The body carries a compressor's unloader valve on a 1/4-18 NPT tank port, its pipe end at x = −31.5 mm from the crossing of the pilot axis (X) and vent axis (Y). Along X it holds an 8 mm ball, seated on a 4 mm circle with its centre at x = −1.7 and 10 mm² of air passage round it, then a screw with a 9.92 mm nose (1.5 mm O-ring on 7.6 mm, at x = 5 to 7), an 11/16-32 thread from x = 13 and a locknut at x = 20.5. Air past the ball feeds a 1/8-27 NPT pipe from +Y and a 17.85 mm piston (1.5 mm O-ring on 15.35 mm) working between y = −7 and −13.5, where a housing with a 1-32 thread, 5 mm long, stops it. It holds 250 psi, the pump tube pulls with 200 N at y = −54, and 30,000 are needed a year.

Two crossing axes and four machined ends suit a hot forging in CW617N brass; a block to hold the body would weigh about 600 g. The dies part through both axes. The cup's back slopes 12°, corners are blended, and the cup, port and pilot faces have 4 mm of stock.

An 8.8 mm bore leaves 10.6 mm² round the ball. The seat is a narrow cone tangent to the ball at 4 mm. The nose bore is 10 mm, which squeezes its O-ring 20 %; the 18 mm cylinder squeezes the piston's 12 %, for less drag. Both bores widen at the mouth so that the rings enter uncut. A 2 mm cross hole feeds port and cylinder, and 2 mm of brass stays between the nose bore and the cylinder's floor.

The tube's 10.9 N·m bends the pipe thread. With a 7 mm inlet bore its root sees about 85 MPa. Two pairs of flats, 17.5 and 21.3 mm apart, take a spanner.

The model, in CadQuery:

```python
"""Body."""

import cadquery as cq
from math import radians, sqrt, tan

NPT_4 = 13.72
NPT_4_TIP = 13.25
NPT_TAPER = 1 / 16
NPT_8 = 10.24
DIFF_THREAD = 17.46
CUP_THREAD = 25.4
EDGE = 0.3
DRILL_POINT = tan(radians(31))
INLET_X, SHOULDER_X, STEP_X, PILOT_X, NPT_START = -31.5, -17.8, 0, 20.5, 1
SMALL_D, SMALL_FLATS, SMALL_FLAT_X, SHOULDER_CHAMFER = 20.6, 17.5, -5, 0.8
LARGE_D, LARGE_FLATS, LARGE_FLAT_X = 24, 21.3, 7.5
RAMP, STEP_L, STEP_ROUND, BLEND, DRAFT, TRIM = 35, 1, 1.5, 1, 3, 4
BOSS_D, BOSS_Y = 16, 20.6
CUP_D, CUP_BACK, CUP_FACE, CUP_ROUND, CUP_CHAMFER = 35, 7.5, 18.5, 2.5, 0.6
CUP_SLOPE, FLAT_EDGE = 12, 5.6  # the cup's conical back walls in the cylinder; the flats end at its blend
INLET_BORE, INLET_DEPTH = 7, 19
SEAT_X, BALL_BORE, CHAMBER_X = -5.1, 8.8, -1.4  # leaves the ball its 10 mm² of air passage, so that it snaps both ways
NOSE_BORE = 10
NOSE_BORE_X = 11
SIGNAL_D, PORT_CORE, PORT_DEPTH, PORT_THREAD = 2, 8.5, 10, 7.5
CYLINDER_D, CYLINDER_FLOOR, CUP_STEP = 18, 7, 13.5  # 70 N at 40 psi, against the 51 N that the piston must push
LEAD_IN, LEAD_WIDENS = 1, 0.8  # where an O-ring enters its bore
BALL_D = 8
LOWER_SEAT = 4
UPPER_SEAT = 5
SEAT_BAND = 0.3  # each seat is a cone this wide, tangent to the ball and coined with a ball before setting
NPT_FULL_X = INLET_X + (NPT_4 - NPT_4_TIP) / NPT_TAPER
PORT_END_D = NPT_8 - PORT_THREAD * NPT_TAPER  # the port's thread is cut on the 1:16 taper and drawn plain at its small end
LOWER_CONE_H, UPPER_CONE_H = (SEAT_BAND * d / sqrt(BALL_D**2 - d**2) for d in (LOWER_SEAT, UPPER_SEAT))
PILOT_PLANE = cq.Plane(origin=(0, 0, 0), xDir=(0, 1, 0), normal=(0, 0, -1))  # sections along +X
PORT_PLANE = cq.Plane.named("XY")  # along +Y
CUP_PLANE = cq.Plane(origin=(0, 0, 0), xDir=(1, 0, 0), normal=(0, 0, -1))  # along -Y


def section(*points, plane):
    """Half the section of a round feature: (diameter, place along the axis), closed on the axis."""
    ends = [(0, z) for d, z in (points[-1], points[0]) if d]
    return cq.Workplane(plane).polyline([(d / 2, z) for d, z in (*points, *ends)]).close()


def make_forging():
    """The body's forged skin, each end longer by TRIM."""
    left, right = SHOULDER_X - TRIM, PILOT_X + TRIM
    outline = (
        cq.Sketch()
        .polygon([(0, left), (SMALL_D / 2, left), (SMALL_D / 2, STEP_X - STEP_L), (LARGE_D / 2, STEP_X),
                  (LARGE_D / 2, right), (0, right), (0, left)])
        .vertices(cq.selectors.BoxSelector((1, STEP_X - 2 * STEP_L, -1), (LARGE_D, STEP_X + STEP_L, 1)))
        .fillet(STEP_ROUND)
    )
    barrel = cq.Workplane(PILOT_PLANE).placeSketch(outline).revolve()
    cup = (
        section((0, CUP_BACK - CUP_D / 2 * tan(radians(CUP_SLOPE))), (CUP_D, CUP_BACK), (CUP_D, CUP_FACE + TRIM), plane=CUP_PLANE)
        .revolve()
        .edges("%CIRCLE").edges(">Y").fillet(CUP_ROUND)
    )

    # spanner flats, each running out in a ramp, and drafted toward the cup
    relief = cq.Workplane("XZ")
    for flats, start, end, way in ((SMALL_FLATS, SMALL_FLAT_X, left, 1), (LARGE_FLATS, LARGE_FLAT_X, right, -1)):
        relief = relief.polyline([
            (end, flats / 2), (start, flats / 2),
            (start + way * TRIM / tan(radians(RAMP)), flats / 2 + TRIM), (end, flats / 2 + TRIM),
        ]).close()
    relief = relief.extrude(LARGE_D / 2, both=True)
    run = SMALL_FLATS / 2 * tan(radians(DRAFT))
    drafted = (
        cq.Workplane("YZ")
        .polyline([(-FLAT_EDGE + run, 0), (LARGE_D, 0), (LARGE_D, SMALL_FLATS), (-FLAT_EDGE - run, SMALL_FLATS)])
        .close()
        .extrude(CUP_D, both=True)
    )
    relief = relief.intersect(drafted).mirror("XY", union=True)

    boss = cq.Workplane("XZ").circle(BOSS_D / 2).extrude(-BOSS_Y - TRIM)
    forging = barrel.union(boss).edges("%BSPLINE").fillet(BLEND)
    forging = forging.union(cup).edges("%BSPLINE").filter(lambda e: e.Center().y < 0).fillet(BLEND)

    # the shoulder's chamfer runs round the back, from flat to flat
    x, y = SHOULDER_X + SHOULDER_CHAMFER, -SMALL_D / 2
    shoulder = (
        cq.Workplane("XZ")
        .transformed(rotate=(-DRAFT, 0, 0))
        .polyline([(x - 2 * TRIM, y - TRIM), (x + TRIM, y - TRIM), (x - 2 * TRIM, y + 2 * TRIM)])
        .close()
        .revolve(180 + 2 * DRAFT, (0, 0, 0), (1, 0, 0))
    )
    return forging.cut(relief).cut(shoulder)


# the four faced ends
ends = cq.Workplane("XY", origin=(SHOULDER_X, -CUP_FACE, 0)).box(
    PILOT_X - SHOULDER_X, CUP_FACE + BOSS_Y, 2 * CUP_D, centered=(False, False, True)
)
body = make_forging().intersect(ends)
body = body.faces("<Y").edges().chamfer(CUP_CHAMFER)
body = body.faces(">Y").edges().chamfer(EDGE)

inlet = section((NPT_4_TIP - 2 * NPT_START, INLET_X), (NPT_4_TIP + NPT_START * NPT_TAPER, INLET_X + NPT_START),
                (NPT_4, NPT_FULL_X), (NPT_4, SHOULDER_X), plane=PILOT_PLANE).revolve()
body = body.union(inlet)

inlet_end, seat_hole = INLET_X + INLET_DEPTH, LOWER_SEAT - SEAT_BAND  # pilot bore: inlet, lower seat, ball guide, seal bore, thread
pilot_bore = section((INLET_BORE, INLET_X), (INLET_BORE, inlet_end), (seat_hole, inlet_end + (INLET_BORE - seat_hole) / 2 * DRILL_POINT),
                     (seat_hole, SEAT_X - LOWER_CONE_H), (LOWER_SEAT + SEAT_BAND, SEAT_X), (BALL_BORE, SEAT_X), (BALL_BORE, CHAMBER_X), (NOSE_BORE, CHAMBER_X),
                     (NOSE_BORE, NOSE_BORE_X - LEAD_IN), (NOSE_BORE + LEAD_WIDENS, NOSE_BORE_X),
                     (DIFF_THREAD, NOSE_BORE_X), (DIFF_THREAD, PILOT_X), plane=PILOT_PLANE).revolve()
body = body.cut(pilot_bore)

# cup: signal hole, cylinder, step and thread
cup_bore = section((SIGNAL_D, 0), (SIGNAL_D, CYLINDER_FLOOR), (CYLINDER_D, CYLINDER_FLOOR), (CYLINDER_D, CUP_STEP - LEAD_IN),
                   (CYLINDER_D + LEAD_WIDENS, CUP_STEP), (CUP_THREAD, CUP_STEP), (CUP_THREAD, CUP_FACE), plane=CUP_PLANE).revolve()
body = body.cut(cup_bore)

port_end, thread_end = BOSS_Y - PORT_DEPTH, BOSS_Y - PORT_THREAD  # signal port
port = section((SIGNAL_D, 0), (SIGNAL_D, port_end - (PORT_CORE - SIGNAL_D) / 2 * DRILL_POINT), (PORT_CORE, port_end),
               (PORT_CORE, thread_end), (PORT_END_D, thread_end), (PORT_END_D, BOSS_Y - (NPT_8 - PORT_END_D) / 2), (NPT_8, BOSS_Y), plane=PORT_PLANE).revolve()
body = body.cut(port)

result = body
```
